Brass loses some of its spring when it runs warm for years. Please design the small part that keeps a slit brass contact closed round its pin.

The contact is a tube 7.4 mm outside, cut into four fingers. Taking its mouth as datum, a groove 7.2 mm across and 2.4 mm wide is centred 2.6 mm back. The part must go on over the mouth and stay in that groove. The fingers close to a 4.8 mm bore, and each moves out 0.1 mm when a 5 mm pin enters. A 4.8 mm gauge pin must still be held with 2.5 N.

There is free space of 12 mm diameter round the contact. Air is damp at times. Four go into each socket, 240,000 a year.

A closed metal ring tight on the groove would have to stretch by 0.1 / 3.8 = 2.6% when the pin enters, and would stay stretched. A short coil can open and close again, so this is three turns of 0.4 mm stainless spring wire, formed on a wire machine.

At 0.55 mm pitch the coil is about 2.05 mm wide and lies in the 2.4 mm groove. Its mean radius is 3.8 mm when fitted, where it touches the groove's floor all round, and it stays within 8.2 mm outside, even with a pin in. The program draws 3.76 mm, so there the wire overlaps the floor by 0.04 mm.

It is wound 60° tighter than it sits. That preload stresses the wire to about 560 MPa. A 5 mm pin opens it by 0.1 mm in radius and raises this to about 830 MPa, which hard 301 wire bears. The 2.5 N hold on the gauge pin has to be tested, because friction and the fingers' own stiffness share in it.

CAD program (FreeCAD, mm):

```python
"""Sleeve spring. Three coils that close the sleeve's fingers, drawn as fitted, not as wound.

z = 0 is the coil's middle, 2.6 behind the contact's mouth.
"""

import FreeCAD as App
import Part
from FreeCAD import Vector

tail_d = 9
sleeve_d = 7.4
ring_pitch = 0.55
ring_turns = 3
ring_sunk = 0.1


def ring_sizes(earth):
    """Wire, coil radius and preload in degrees, meant to hold the IEC 60309-2 gauges of 4.8 and 6.8 with 2.5 and 5 N."""
    wire, wound = (0.5, 75) if earth else (0.4, 60)
    return wire, (tail_d if earth else sleeve_d) / 2 - ring_sunk + wire / 2 - 0.04, wound


earth = False

wire, r, _ = ring_sizes(earth)
coil = Part.makeHelix(ring_pitch, ring_pitch * ring_turns, r)
coil.translate(Vector(0, 0, -ring_pitch * ring_turns / 2))

path = coil.Edges[0]
start = path.valueAt(path.FirstParameter)
along = path.tangentAt(path.FirstParameter)
profile = Part.Wire(Part.Circle(start, along, wire / 2).toShape())
ring = Part.Wire(coil.Edges).makePipeShell([profile], True, True)

result = ring
Part.show(result)
```
